An illuminated round sign needs a front that joins its side wall to its opal face. The sign's axis is the datum.

- Side wall: a steel band 285 outside and 1.5 thick. This part closes its front edge flush.
- Opal face: an acrylic disc, 250 in diameter and 3 thick, bonded onto the front with foam tape so that it can expand. The bond needs 10 of width all round.
- As much of the face as possible should be lit.
- The face weighs under 0.2 kg.
- The sign is indoors, above head height, and wiped now and then.
- 100 a year.

I make it a flat ring, laser cut from 1.5 mm DC01. Steel can be welded to the band and coated with it, and the acrylic goes on last, away from the heat.

The outside is 285 mm, flush with the band. The window is 229 mm, which leaves 10.5 mm under the edge of the 250 mm face: just over the bond's 10 mm, and no light is given away beyond that. The steel is then 28 mm wide, of which the outer 17.5 mm stays visible as a dark border round the face.

A folded lip could locate the acrylic, but it would need a tool for a round flange and would hinder the expansion. A simple gauge centres the disc instead, by holding its edge 17.5 mm in from the ring's outside. The eye alone won't do: more than 0.5 mm off centre, the bond is narrower than 10 mm on one side.

CAD program (build123d, mm):

```python
"""Sign front."""

from types import SimpleNamespace as Sizes
from build123d import *

SIGN = Sizes(w=285, h=285, r=142.5, deep=30, at=(270, 2166), screws=[(-70, -22.5), (70, -22.5), (0, 44.5)])
BOX_T = 1.5
X, Y, Z = Vector(1, 0, 0), Vector(0, 1, 0), Vector(0, 0, 1)
ADD = Mode.ADD
CUT = Mode.SUBTRACT
AXES = {"x": (Plane.YZ, X), "y": (Plane.XZ, Y), "z": (Plane.XY, Z)}


def across(axis, level):
    plane, way = AXES[axis]
    return Plane(way * level, plane.x_dir, plane.z_dir)


def slab(axis, w, h, r, start, end, at=((0, 0),), mode=ADD):
    """Rectangles with corner radius r, extruded along an axis."""
    with BuildSketch(across(axis, start)) as sketch:
        with Locations(*at):
            if w == h == 2 * r:
                Circle(r)
            elif r:
                RectangleRounded(w, h, r)
            else:
                Rectangle(w, h)
    extrude(sketch.sketch, end - start, dir=AXES[axis][1], mode=mode)


def disc(axis, d, start, end, at=((0, 0),), mode=ADD):
    slab(axis, d, d, d / 2, start, end, at, mode)


def plate(w, h, r, t, holes=(), window=None):
    """A flat blank on z = 0. holes: (diameter, spots). window: (w, h, r, height of its middle)."""
    with BuildPart() as part:
        slab("z", w, h, r, 0, t)
        for d, spots in holes:
            disc("z", d, 0, t, spots, CUT)
        if window:
            slab("z", *window[:3], 0, t, [(0, window[3])], CUT)
    return part.part


box = SIGN
border = 28
holes = ()

result = plate(box.w, box.h, box.r, BOX_T, holes, (box.w - 2 * border, box.h - 2 * border, box.r - border, 0))
```
